Swing arm for the driven end of a street sweeper's roller brush. It also carries the roller's motor. 300 a year.

Positions are from the roller's axis, forward and up, seen from the side.

- Pivot: 169 forward, 25 up. A hub 29.5 mm across, on a 20 mm shaft, joins the arm's inner face.
- Roller bearing: 47 mm outside, in a housing on the inner face with four M5 threads at 45° on a 61 mm circle. The arm has to keep the bearing in.
- Motor, on the inner face: 211 forward, 190 up. Four M6 threads on a 64 mm square, in line with the belt; 40 mm spigot.
- Toothed belt on the outer face, 800 mm long, 284 mm between centres. It must be slipped on and tensioned. Both pulleys have flanges, and slide on to keyed shafts from outside.
- Belt guard: two M5 spacers, 90 and 190 mm along the belt line. Its rim runs 68 mm round the roller's axis and 30 mm round the motor's, 7 mm off the arm's outer face.
- The lift puts up to 69 N m through the pivot.
- Wet grit.

Everything bolts to one plane, so the arm is a flat plate: 5 mm S235, laser cut, welded to its hub and powder coated.

The outline is a hull round pivot, bearing and motor. A second hull, 4 mm inside the guard's rim, covers the guard's open back, but for the 7 mm slit under the rim that clears the motor's screw heads.

Between pivot and motor the plate is left whole. A three-cornered window there, 130 mm long, would save 0.12 kg, but it would cut up to 11 mm into this second hull, and the belt would run past it, open to grit and fingers.

- The hole at the roller is 41 mm, smaller than the 47 mm bearing, so the plate itself holds the outer ring in its housing.
- The spigot hole and the four motor holes are slots with 6 mm of travel, turned 48° to lie along the belt. The motor slides 3 mm inward to slacken the belt for fitting and 3 mm outward to tighten it. To get the belt over the pulleys' flanges would take over 10 mm, so both pulleys are slid on to their shafts with the belt already round them.
- The pivot hole is 20.5 mm, clear of the shaft, because the hub does the locating.
- Even a section only 40 mm deep at the pivot, less its hole, would see 69,000 / 1,154 = 60 MPa. The real plate is deeper there.

The part in CadQuery (millimetres):

```python
"""Drive arm. Carries the roller's motor and backs the belt guard; the slots set the belt's tension.
x runs outward from the arm's inner face, y to the rear, and z up from the floor; the roller's axis is at y 84, z 125."""

import math
import cadquery as cq

PLATE = 5
CLEARANCE = {3: 3.4, 4: 4.5, 5: 5.5, 6: 6.6, 8: 9}
ROLLER_D = 250
ROLLER_Y = 84
ROLLER = (ROLLER_Y, ROLLER_D / 2)
ROLLER_PIVOT = (-85, 150)
BEARING = (20, 47, 20.6)  # 3204, two rows
HOUSING_CIRCLE = 61
BELT_PITCH = 5
BELT_LENGTH = 800
BELT_LEAN = 48
SMALL_TEETH = 18
LARGE_TEETH = 72
SMALL_R, LARGE_R = (teeth * BELT_PITCH / 2 / math.pi for teeth in (SMALL_TEETH, LARGE_TEETH))
FREE_BELT = BELT_LENGTH - math.pi * (SMALL_R + LARGE_R)
BELT_CENTRES = (FREE_BELT + math.sqrt(FREE_BELT ** 2 - 8 * (LARGE_R - SMALL_R) ** 2)) / 4
ROLLER_MOTOR, *GUARD_SCREWS = (
    (ROLLER[0] - run * math.sin(math.radians(BELT_LEAN)), ROLLER[1] + run * math.cos(math.radians(BELT_LEAN)))
    for run in (BELT_CENTRES, 90, 190)
)
MOTOR_BOLTS = [(u, v) for u in (-32, 32) for v in (-32, 32)]
GUARD_DISCS = [(ROLLER, 68), (ROLLER_MOTOR, 30)]
SHAFT_D = 20


def sin(angle):
    return math.sin(math.radians(angle))


def cos(angle):
    return math.cos(math.radians(angle))


def disc_hull(*discs):
    """A plate with the outline of a belt round discs (centre, radius), given anticlockwise."""
    normals = []
    for (a, r), (b, q) in zip(discs, discs[1:] + discs[:1]):
        du, dv = b[0] - a[0], b[1] - a[1]
        normals.append(math.degrees(math.atan2(dv, du) - math.acos((r - q) / math.hypot(du, dv))))
    hull = cq.Workplane("YZ")
    for k, ((u, v), r) in enumerate(discs):
        start = normals[k - 1]
        turn = (normals[k] - start) % 360
        first, middle, last = [
            (u + r * cos(start + turn * part), v + r * sin(start + turn * part)) for part in (0, 0.5, 1)
        ]
        hull = hull.lineTo(*first) if k else hull.moveTo(*first)
        hull = hull.threePointArc(middle, last)
    return hull.close().extrude(PLATE)


def circle_of(d, count, start=0):
    return [(d / 2 * cos(start + 360 * k / count), d / 2 * sin(start + 360 * k / count)) for k in range(count)]


HOUSING_BOLTS = [(ROLLER[0] + u, ROLLER[1] + v) for u, v in circle_of(HOUSING_CIRCLE, 4, 45)]


def holes(points, d):
    """Pins through the plate, to cut round holes with."""
    return cq.Workplane("YZ").pushPoints(points).circle(d / 2).extrude(PLATE)


def swing_arm(*hulls):
    arm = disc_hull(*hulls[0])
    for discs in hulls[1:]:
        arm = arm.union(disc_hull(*discs))
    return (
        arm.cut(holes([ROLLER_PIVOT], SHAFT_D + 0.5))
        .cut(holes([ROLLER], BEARING[1] - 6))
        .cut(holes(HOUSING_BOLTS, CLEARANCE[5]))
    )


motor = cq.Plane(origin=(0, *ROLLER_MOTOR), xDir=(0, cos(BELT_LEAN), sin(BELT_LEAN)), normal=(1, 0, 0))
corners = [(motor.toWorldCoords((u, v)).toTuple()[1:], 12) for u, v in ((32, -35), (32, 35), (-32, 35))]
motor_slot = cq.Workplane(motor).slot2D(6 + 42, 42, 90).extrude(PLATE)
bolt_slots = cq.Workplane(motor).pushPoints(MOTOR_BOLTS).slot2D(6 + CLEARANCE[6], CLEARANCE[6], 90).extrude(PLATE)

result = (
    swing_arm([(ROLLER_PIVOT, 20), (ROLLER, 41), *corners], [(centre, r - 4) for centre, r in GUARD_DISCS])
    .cut(holes(GUARD_SCREWS, CLEARANCE[5]))
    .cut(motor_slot)
    .cut(bolt_slots)
)
```
